Hair winds itself round the side brush of a floor robot and creeps into the bearing above it; this part has to keep it out. The brush hub turns at 163 rpm under a flat, fixed roof 47 mm across. From that roof, a fixed spigot 10 mm across reaches 1.8 mm down round the shaft. The hub's top lies 2.2 mm down, with a centre 9 mm across and a raised rim that starts at 25.3 mm and ends at 29.1 mm. Between them runs a trough at least 3.9 mm deep. The hub can rise by 0.2 mm with the play of its shaft, and it pulls off for cleaning. The drive has only 15 mN m to spare for everything, and the place is dusty and sometimes damp. Plan for 100,000 a year.

The gap to close is 2.2 mm high, and a seal that rubbed hard would eat into the 15 mN m. A flat ring of felt 2 mm thick, stuck to the roof, leaves 0.2 mm to the hub. When the floor pushes the brush up, the hub's 0.2 mm of play closes that gap and the rim just touches the felt. Loose fibres may touch it, but the ring doesn't press, as long as felt and adhesive together are no more than 2 mm thick.

The hole is 10.4 mm wide and slips over the 10 mm spigot, which centres the ring. The outside is 28 mm across, so the felt reaches 1.35 mm over the inner edge of the hub's rim. Hair has to be stopped in that narrow band, and a single hair is thin enough to slip through 0.2 mm. Further in, felt covers the roof as far as the spigot, but hair can lie in the hub's trough without touching it, and the 0.4 mm between the spigot's end and the hub's centre stays open. So the ring holds hair back but doesn't shut it out: the hub must be pulled off and its trough cleared from time to time.

Felt holds fibres that a smooth washer would let slide inward. A plain ring is cut with one stroke of a steel-rule die.

The part in build123d (millimetres):

```python
"""Felt ring. Keeps hair out of the spindle's bearing. Its free lower face is at z = 0, and the face stuck to the roof at z = 2"""

from build123d import *

HUB_D = 27
SPIGOT_D = 10


def discs(d, *centres):
    with BuildSketch() as sketch:
        with Locations(*(centres or [(0, 0)])):
            Circle(d / 2)
    return sketch.sketch


def prism(outline, z0, z1, draft=0, on=Plane.XY):
    """The outline extruded from z0 to z1, narrowing by the draft on its way; it isn't yet part of the piece."""
    neutral = Plane((0, 0, z0), z_dir=(0, 0, z1 - z0))
    solids = [Solid.extrude(Pos(Z=z0) * face, (0, 0, z1 - z0)) for face in outline.faces()]
    if draft:
        solids = [s.draft([f for f in s.faces() if abs(f.normal_at().Z) < 0.5], neutral, draft) for s in solids]
    return on.location * Part(solids)


def pad(outline, z0, z1, draft=0, on=Plane.XY):
    add(prism(outline, z0, z1, draft, on))


with BuildPart() as part:
    pad(discs(HUB_D + 1) - discs(SPIGOT_D + 0.4), 0, 2)

result = part.part
```
